- Return conductor of a rack's 48 V busbar; 40 server clips press on it.
- Datum: x = 0 at the blade's middle plane, y = 0 at its insulated front edge, z = 0 at the bar's lower end. The bar lies on the -x side.
- Clips touch it from y = 7 to 28 at x = -3.
- An insulator 1.5 mm thick lies on the middle plane, between this bar and its opposite.
- Behind y = 28 there is room out to x = -14.5 and back to y = 57.5. A 1 mm liner there passes heat to a steel cage.
- The insulation is 2,141 mm long and must overhang the copper by 3 mm at each end.
- Insulating spacers, 6 mm thick, cross at 15 stations, 144 mm apart: at y = 35 from z = 103, and at y = 44 from z = 88.
- An M4 screw holds a light cap on each end at x = -7.6, y = 47.5.
- 700 A, 35 K rise at most in still air.
- 500 a year.

The clips allow only 2.25 mm of metal in the blade. Over its 21 mm of depth that is 47 mm², or 15 A/mm² at 700 A, far too hot. So the section steps out behind y = 28 and fills the room there, 13.75 x 29.5 mm. The total is 453 mm², 1.5 A/mm², and 1.9 where a spacer hole passes.

The bar then makes about 22 W a metre when hot (700² x 0.0204 µΩm / 453 mm²). Its broad outer face lies against the liner and gives this heat to the cage.

Copper is worth its 8.5 kg here. The section is constant, so it is bought as a profile, sawn to 2,135 mm and drilled. Silver plating keeps the resistance at the contact faces low.

The 30 cross holes are 6.2 mm, an easy fit on the spacers. Each end has a blind M4 thread, 8 mm deep, for the cap.

CAD program (CadQuery, mm):

```python
"""Return bar. y = 0 lies 19.5 behind the insulated front edge, z = 0 lies 23.5 below the bar's lower end."""

import cadquery as cq

PITCH = 48
TAP_DRILL = {3: 2.5, 4: 3.3, 5: 4.2, 6: 5}
CAGE_W = 34
CAGE_T = 1.5
CAGE_FRONT = -19.5
BAR_FOOT = 18
BAR_TOP = 2164
BLADE = 6
FILM = 1.5
NOSE_L = 7
BLADE_END = 8.5
BAR_END = 38
LINER_T = 1
BAR_X = CAGE_W / 2 - CAGE_T - LINER_T
END_T = 2.5
OVERHANG = 3
END_SCREWS = [(s * (BAR_X + FILM / 2) / 2, 28) for s in (-1, 1)]
END_TAP = (8, 10)
BAR_ENDS = (BAR_FOOT + END_T + OVERHANG, BAR_TOP - END_T - OVERHANG)
STATIONS = [119 + 3 * PITCH * i for i in range(15)]
SPACER_Y = 20
SPACER_HOLES = ((-4.5, 7.5), (4.5, -7.5))
BAR_HOLE = 6.2
PACK_SCREWS = [(SPACER_Y + dy, z + dz) for z in STATIONS for dy, dz in SPACER_HOLES]  # y and z of the spacers' holes
BAR_SECTION = [(FILM / 2, CAGE_FRONT + NOSE_L), (BLADE / 2, CAGE_FRONT + NOSE_L), (BLADE / 2, BLADE_END), (BAR_X, BLADE_END), (BAR_X, BAR_END), (FILM / 2, BAR_END)]


def tapped(d, thread, depth):
    """A tapped hole up from the origin, with the drill's point at its end."""
    drill = TAP_DRILL[d]
    return (
        cq.Workplane("XZ")
        .polyline([(0, 0), (d / 2, 0), (d / 2, thread), (drill / 2, thread), (drill / 2, depth), (0, depth + 0.3 * drill)])
        .close()
        .revolve(360, (0, 0), (0, 1))
    )


def make_profile(section, ends, holes, d):
    """A length of busbar profile with holes across it."""
    bar = cq.Workplane("XY", origin=(0, 0, ends[0])).polyline(section).close().extrude(ends[1] - ends[0])
    drills = cq.Workplane("YZ").pushPoints(holes).circle(d / 2).extrude(CAGE_W, both=True)
    return bar.cut(drills)


side = -1

end_hole = tapped(4, *END_TAP)
x, y = END_SCREWS[side > 0]

result = (
    make_profile([(side * px, py) for px, py in BAR_SECTION], BAR_ENDS, PACK_SCREWS, BAR_HOLE)
    .cut(end_hole.translate((x, y, BAR_ENDS[0])))
    .cut(end_hole.rotate((0, 0, 0), (1, 0, 0), 180).translate((x, y, BAR_ENDS[1])))
)
```
